- Sits inside the clear lid of a sealed box and beds three sensors at one end.
- Datum: the lid's centre. The hollow under the lid is 12 mm deep and reaches x = 74 and y = ±34, with both corners notched 13 x 13 mm for the lid screws. Keep to x above 40.
- A pressure port at (60, 11) and a temperature probe at (57, -13) come through the lid. Each has an M6 stem that ends 8 mm below the lid's inner face, and a nut 10 mm across flats and 5.2 mm high.
- The stems are tightened from outside with 0.5 N m, while the nuts are out of reach.
- A pressure sensor, 8 x 8 x 4 mm, hangs on the end of the port's stem and is potted there.
- A light cell at (66, -2), 11 mm across and 2.5 mm thick, with legs 6 mm apart, looks up through the lid.
- Dry inside.
- 16 a year.

The outline follows the lid's notched hollow with 0.3 mm of play and is cut off at x = 44. The block fills the full 12 mm depth. So many pockets in one small piece suit resin printing. The resin is black, so the light cell sees light from above and little from the sides.

Hexagonal pockets come up from below and stop 2 mm under the lid. They keep the nuts from turning, and the stems reach 0.8 mm past them. Tightening to 0.5 N m pulls with about 0.5 / (0.2 x 0.006) = 417 N, which is about 9 MPa under each nut.

Below the port's nut the pocket widens to 13 mm, which clears the square sensor's 11.3 mm diagonal and forms a cup for the potting.

The light cell's seat is 3 mm deep for a 2.5 mm cell. The block therefore meets the lid first and the cell is not squeezed. Two 2 mm holes let its legs through.

The part in FreeCAD (millimetres):

```python
"""Sensor block. The black bed of the three sensors; port and probe draw it against the lid."""

import math

import FreeCAD as App
import Part
from FreeCAD import Vector

M6, M6_FLATS, M6_NUT_H = 6, 10, 5.2  # ISO 4032
PRINT_PLAY = 0.4
BOX_L = 160
BOX_W = 80
LID_H = 15
LID_T = 3
SEAL_INSET, SEAL_NOTCH, SEAL_OUTER_R, SEAL_INNER_R = 3, 13, 6.5, 6
LID_WALL = 6
BLOCK_X, BLOCK_PLAY = 44, 0.3
BLOCK_H = LID_H - LID_T
NUT_SEAT = BLOCK_H - 2
PORT_AT = (60, 11)
POTTING_D, POTTING_H = 13, NUT_SEAT - M6_NUT_H
LIGHT_AT, LIGHT_D, LIGHT_H, LIGHT_LEGS = (66, -2), 11, 2.5, 6
LIGHT_GAP = 0.5  # under the lid, so that the block seats first
PROBE_AT = (57, -13)
STEMS_AT = (PORT_AT, PROBE_AT)


def seal_corners(grow):
    """The seal's line, moved outward by grow, as corners (x, y, radius), anticlockwise. It passes inside the four screws."""
    x, y = BOX_L / 2 - SEAL_INSET + grow, BOX_W / 2 - SEAL_INSET + grow
    quarter = [(x, y - SEAL_NOTCH, SEAL_OUTER_R + grow), (x - SEAL_NOTCH, y - SEAL_NOTCH, SEAL_INNER_R - grow), (x - SEAL_NOTCH, y, SEAL_OUTER_R + grow)]
    half = quarter + [(-a, b, r) for a, b, r in reversed(quarter)]
    return half + [(-a, -b, r) for a, b, r in half]


def seal_outline(grow):
    corners = seal_corners(grow)
    points = [Vector(x, y, 0) for x, y, r in corners]
    arcs = []
    for i, (x, y, r) in enumerate(corners):
        p = points[i]
        back = (points[i - 1] - p).normalize()
        ahead = (points[(i + 1) % len(points)] - p).normalize()
        middle = p + (back + ahead) * (r * (1 - math.sqrt(0.5)))
        arcs.append((p + back * r, middle, p + ahead * r))
    edges = []
    for i, arc in enumerate(arcs):
        edges.append(Part.LineSegment(arcs[i - 1][2], arc[0]).toShape())
        edges.append(Part.Arc(*arc).toShape())
    return Part.Face(Part.Wire(edges))


LID_ROOM = SEAL_INSET - LID_WALL

block = seal_outline(LID_ROOM - BLOCK_PLAY).extrude(Vector(0, 0, BLOCK_H))
block = block.common(Part.makeBox(BOX_L, BOX_W, BLOCK_H, Vector(BLOCK_X, -BOX_W / 2, 0)))

for x, y in STEMS_AT:
    block = block.cut(Part.makeCylinder((M6 + PRINT_PLAY) / 2, BLOCK_H, Vector(x, y, 0)))
    # keeps the nuts from turning
    nut_r = (M6_FLATS + PRINT_PLAY) / 2 / math.cos(math.radians(30))
    corners = [Vector(x + nut_r * math.cos(math.radians(a)), y + nut_r * math.sin(math.radians(a)), 0) for a in range(0, 360, 60)]
    nut = Part.Face(Part.makePolygon(corners + corners[:1]))
    block = block.cut(nut.extrude(Vector(0, 0, NUT_SEAT)))

block = block.cut(Part.makeCylinder(POTTING_D / 2, POTTING_H, Vector(*PORT_AT, 0)))

light_depth = LIGHT_H + LIGHT_GAP
block = block.cut(Part.makeCylinder((LIGHT_D + PRINT_PLAY) / 2, light_depth, Vector(*LIGHT_AT, BLOCK_H - light_depth)))
for dy in (-LIGHT_LEGS / 2, LIGHT_LEGS / 2):
    block = block.cut(Part.makeCylinder(1, BLOCK_H, Vector(LIGHT_AT[0], LIGHT_AT[1] + dy, 0)))

result = block.removeSplitter()
Part.show(result)
```
